Between the battery and the front wall of our model aircraft's bay we need something that spreads the blow when the nose digs in.

The wall's rear face is at y = 26 mm from the nose and reaches up to z = 41 above the keels' soles. The tray under the battery has its top at z = 24.5. The side plates are 44 mm apart. The pack is 35 mm wide and 21 high with 2 mm rounded edges, weighs 115 g and stands on the tray. For balance the pack must be able to go forward until its front is at y = 35 or less. In a 20 g stop it pushes with 23 N. When the hatch comes off, its ledge slides 5 mm aft at z = 41, over the top of this piece. Make 20 a year.

A flat block of foam is enough here, and a laser cuts it from sheet without any tool.

It is 6 mm thick, which puts the pack's front at y = 32 and leaves 3 mm in hand for balance. The height of 16.5 mm fills the wall from the tray to z = 41 and no further, so the hatch's ledge can pass over. At 40 mm wide it covers the pack's full width and leaves 2 mm to each side plate.

The flat part of the pack's front touches it over about 31 × 14.5 mm. That makes 23 / 450 = 0.05 MPa, a low pressure for rigid foam. The corners have a 1 mm radius. It is glued to the wall, so it stays put when the battery is changed.

The model, in build123d:

```python
"""Nose pad. Here x runs across the bay, y up from the tray's top and z forward from the wall's rear face, so the pack bears on z = -6."""

from build123d import *

TRAY_T = 2
HATCH_REAR = 190
FORMERS = {"front": (23, 23, 41), "middle": (HATCH_REAR, 23.5, 38.3), "rear": (224, 25.5, 38)}  # y of the front face, bottom, top
TRAY_Z = 22.5
TRAY_TOP = TRAY_Z + TRAY_T
PAD_T = 6
BATTERY = (35, 72, 21)

with BuildPart() as pad:
    with BuildSketch():
        RectangleRounded(BATTERY[0] + 5, FORMERS["front"][2] - TRAY_TOP, 1, align=(Align.CENTER, Align.MIN))
    extrude(amount=-PAD_T)

result = pad.part
```
